- Joins a hand lever to the threaded link of an over-centre latch that holds a drone's arm out.
- Lever: a fork 28 mm wide outside and 20.4 mm inside, with a 10 mm bore through both walls. The part must turn in it by hand.
- Link: an M5 threaded rod, square to the bore and midway between the walls. Its effective length must be adjustable and then stay set.
- Nuts for the rod: M5, 8 mm across flats, 2.7 mm thick.
- The link bears 1.5 kN as the lever passes dead centre.
- Rain and dust, no regular greasing.
- 400 a year.

A cross pin with a hole for the rod does both jobs: it turns in the lever, and nuts on either side of it set the link's length and lock each other.

The pin is 9.95 mm in diameter for the 10 mm bore and 28 mm long, flush with the fork. Less the 0.5 mm end chamfers, the two 3.8 mm walls carry 1.5 kN at 1,500 / (2 x 3.3 x 9.95) = 23 MPa, so it can turn without grease.

Nuts cannot seat on a round surface, so I mill two flats, 8.5 mm apart and 12 mm long. An M5 nut is 9.2 mm over its corners and turns freely there. The full diameter remains inside both walls. The cross hole is 5.1 mm, and the rod through it stops the pin from sliding out.

Stainless 303 turns cleanly and needs no coating that could wear off. Annealed bar is too soft, though, because the link also bends the pin. Each half takes 750 N from the nut, about 3 mm from the middle, to the wall, 11.85 mm from it: 750 x 8.85 = 6,640 N mm. At the cross hole the section modulus is 27.1 mm³, so the stress is 245 MPa, and annealed 303 yields at about 240 MPa or less. So I order cold-drawn 303 with a yield strength of at least 400 MPa, 1.6 times that stress.

CAD program (OpenSCAD, mm):

```openscad
// Latch trunnion. Turns in the lever's boss. The link passes through it along x, and a nut on each flat sets the link's length.
// Cold-drawn stainless 303 with a yield strength of at least 400 MPa: the link bends it to 245 MPa at the cross hole

$fn = 96;
eps = 0.01;

SIDES = [1, -1];
LEAD = 0.5;  // lead-in chamfer of seats and spigots
LEVER_HALF = 14;
TRUNNION_D = 9.95;
TRUNNION_FLATS = 8.5;
TRUNNION_FLAT_L = 12;
TRUNNION_HOLE_D = 5.1;

// A pin along z, centred on the origin, with a chamfer at each end.
module chamfered_pin(d, half, c) {
    rotate_extrude()
        polygon([
            [0, -half],
            [d / 2 - c, -half],
            [d / 2, -half + c],
            [d / 2, half - c],
            [d / 2 - c, half],
            [0, half]
        ]);
}

difference() {
    chamfered_pin(TRUNNION_D, LEVER_HALF, LEAD);

    for (s = SIDES)
        translate([s * (TRUNNION_FLATS + TRUNNION_D) / 2, 0, 0])
            cube([TRUNNION_D, 2 * TRUNNION_D, TRUNNION_FLAT_L], center = true);

    rotate([0, 90, 0])
        cylinder(d = TRUNNION_HOLE_D, h = TRUNNION_FLATS + 2 * eps, center = true);
}
```
